This piece joins a robot's shoulder reducer and motor to its pedestal. Heights are from the pedestal's top face, up positive; angles are from the rear.

- Pedestal: 160 mm outside, 128 mm bore, five M8 threads on a 142 mm circle at ±32, 90, 180 and 270 degrees.
- Reducer: fixed ring 85 mm across, its lower face at −22.5. Sixteen M4 × 25 screws on a 77 mm circle enter from below, into threads starting at −9.5. Its turning parts are 116 mm across, with screw heads down to −12.5; a 125 mm flange turns above +19.
- Motor, from below: face at −34.5, 63.99 mm nose (js6), four M4 on an 87 mm circle at 45 degrees.
- Steel stop block at the rear: its arc foot is 14 mm wide on a 71 mm radius, with round ends centred at ±12 degrees, and reaches from +18 down to +7. M6 threads at both end centres.

It carries 107 N m of tilt, 178 N m of torque and 40 kN along the stop's arc. The bores for reducer and motor must be coaxial within 0.01 mm. Grease inside; 500 a year.

Coaxial bores settle the process: I turn the seat from 6061-T6 and finish the 85 and 64 mm bores in one set-up, to JS6 and H6. Holes and the stop's pocket follow on the mill. At mean sizes the motor's nose can still sit 0.01 mm off centre in its bore, so the rotor is turned slowly while the motor's screws are drawn up, which centres it.

An 18 mm rim lies on the pedestal and leaves 1 mm under the turning flange. Below it a 127.94 mm spigot centres the seat. The upper bore is 119 mm, 1.5 mm clear of the turning parts.

The stop's 40 kN would shear two M6 screws, so its foot sits in a pocket 11 mm deep. The pocket's end bears 40,000 / (14 × 11) = 260 MPa, close to this alloy's yield of about 275, so that is the limit. The M8 heads are sunk 9 mm, which puts them below the seat's top.

The reducer's screw heads sit in counterbores 6 mm deep, covered by the motor's face. The motor's M4 holes are blind and end 1.8 mm short of the reducer's seat, so grease can't creep out along them.

The model, in CadQuery:

```python
"""Shoulder seat, drawn upside down: z runs downward, with the pedestal's top face at z = 28.5, and x points to the rear."""

import math
import cadquery as cq

PLAY = 0.03
LEAD_IN = 0.5
PITCH = {3: 0.5, 4: 0.7, 5: 0.8, 6: 1, 8: 1.25, 10: 1.5, 32: 1.5}  # M32 is a fine thread
CORE = {3: 2.5, 4: 3.3, 5: 4.2, 6: 5, 8: 6.8, 10: 8.5, 32: 30.5}
CLEAR = {3: 3.4, 4: 4.5, 5: 5.5, 6: 6.6, 8: 9, 10: 11}
COUNTERBORE = {3: 6.5, 4: 8, 5: 10, 6: 10.5, 8: 14}
COUNTERSINK = {3: 6.72, 4: 8.96, 6: 13.44}  # ISO 10642


def ring(circle, count, first=0):
    """Places on a bolt circle."""
    turns = [math.radians(first + 360 * k / count) for k in range(count)]
    return [(circle / 2 * math.cos(t), circle / 2 * math.sin(t)) for t in turns]


def both_sides(*places):
    return [(x, side * y) for x, y in places for side in (-1, 1)]


COLUMN_D = 160
COLUMN_BORE = 128
SHOULDER_SCREW = 4
SHOULDER_RING_TOP = 37
SHOULDER_SPLINE_D = 85
SHOULDER_SPLINE_CIRCLE = 77
SHOULDER_SPLINE_TOP = 51
SHOULDER_PILOT = 64
SHOULDER_ROOM_D = 119
SPLINE_SCREWS = 16
SPLINE_HEAD_Z = 57
MOTOR_FACE = 63
MOTOR_BOLTS = ring(87, 4, 45)
SEAT_TOP, SEAT_RIM, SEAT_SINK, SEAT_CIRCLE = 10.5, 18, 9, 142
SEAT_BOLTS = [*ring(SEAT_CIRCLE, 4)[1:], *both_sides(ring(SEAT_CIRCLE, 1, 32)[0])]  # two stand beside the stop block
MOTOR_THREAD = 8.2
SHOULDER_STOP_R = 71
STOP_W = 14
STOP_PLAY = 0.2
STOP_FOOT_H = 11
STOP_TOES = 12


def tan(degrees):
    return math.tan(math.radians(degrees))


def chamfered(profile):
    """The (radius, z) corners of a turned profile given as (diameter, z) or (diameter, z, chamfer)."""
    plain = [cq.Vector(p[0] / 2, p[1]) for p in profile]
    points = []
    for k, (p, given) in enumerate(zip(plain, profile)):
        neighbours = (plain[k - 1], plain[(k + 1) % len(plain)])
        points += [p + (n - p).normalized() * given[2] for n in neighbours] if len(given) > 2 else [p]
    return [(p.x, p.y) for p in points]


def turned(profile):
    return cq.Workplane("XZ").polyline(chamfered(profile)).close().revolve(360, (0, 0), (0, 1))


def drill_depth(size, depth):
    return depth + 2 * PITCH[size]


def tapped_hole(size, depth):
    """A metric thread down from the surface, drilled two pitches deeper."""
    bottom, core = -drill_depth(size, depth), CORE[size]
    return turned([(0, 0), (size, 0), (size, -depth), (core, -depth), (core, bottom), (0, bottom - core / 2 * tan(20))])


def reducer_room(start):
    """The stepped bore that takes a reducer and its motor, from the height start to the motor's face."""
    step = SHOULDER_RING_TOP + SHOULDER_SCREW + 2
    return [(SHOULDER_ROOM_D, start, LEAD_IN), (SHOULDER_ROOM_D, step), (SHOULDER_SPLINE_D, step, LEAD_IN),
            (SHOULDER_SPLINE_D, SHOULDER_SPLINE_TOP), (SHOULDER_PILOT, SHOULDER_SPLINE_TOP), (SHOULDER_PILOT, MOTOR_FACE, 1)]


def seat_profile():
    under = SEAT_TOP + SEAT_RIM
    return [*reducer_room(SEAT_TOP), (COLUMN_BORE - 2 * PLAY, MOTOR_FACE, 1), (COLUMN_BORE - 2 * PLAY, under), (COLUMN_D, under, LEAD_IN), (COLUMN_D, SEAT_TOP, 1)]


def stop_foot(width):
    """The foot of the shoulder's stop block, an arc about the joint."""
    inner, outer = SHOULDER_STOP_R - width / 2, SHOULDER_STOP_R + width / 2
    (inner_start, inner_end), (outer_start, outer_end) = (both_sides(*ring(2 * r, 1, STOP_TOES)) for r in (inner, outer))
    return (
        cq.Workplane("XY", origin=(0, 0, SEAT_TOP))
        .moveTo(*outer_start)
        .threePointArc((outer, 0), outer_end)
        .tangentArcPoint(inner_end, relative=False)
        .threePointArc((inner, 0), inner_start)
        .tangentArcPoint(outer_start, relative=False)
        .close()
        .extrude(STOP_FOOT_H)
    )


SEAT_STOP_SCREWS = both_sides(*ring(2 * SHOULDER_STOP_R, 1, STOP_TOES))

from_below = cq.Plane(origin=(0, 0, SEAT_TOP), xDir=(1, 0, 0), normal=(0, 0, -1))
motor_thread = tapped_hole(4, MOTOR_THREAD).val()
motor_threads = (
    cq.Workplane("XY", origin=(0, 0, MOTOR_FACE))
    .pushPoints(MOTOR_BOLTS)
    .eachpoint(lambda place: motor_thread.moved(place), True)
)

seat = (
    turned(seat_profile())
    .copyWorkplane(cq.Workplane(from_below))
    .pushPoints(SEAT_BOLTS)
    .cboreHole(CLEAR[8], COUNTERBORE[8], SEAT_SINK, SEAT_RIM)
    .cut(stop_foot(STOP_W + STOP_PLAY))
    .copyWorkplane(cq.Workplane("XY", origin=(0, 0, SEAT_TOP + SEAT_RIM)))
    .pushPoints(SEAT_STOP_SCREWS)
    .cskHole(CLEAR[6], COUNTERSINK[6], 90, SEAT_RIM)
    .copyWorkplane(cq.Workplane("XY", origin=(0, 0, MOTOR_FACE)))
    .pushPoints(ring(SHOULDER_SPLINE_CIRCLE, SPLINE_SCREWS, 180 / SPLINE_SCREWS))
    .cboreHole(CLEAR[4], COUNTERBORE[4], MOTOR_FACE - SPLINE_HEAD_Z, MOTOR_FACE - SHOULDER_SPLINE_TOP)
    .cut(motor_threads)
)

result = seat
```
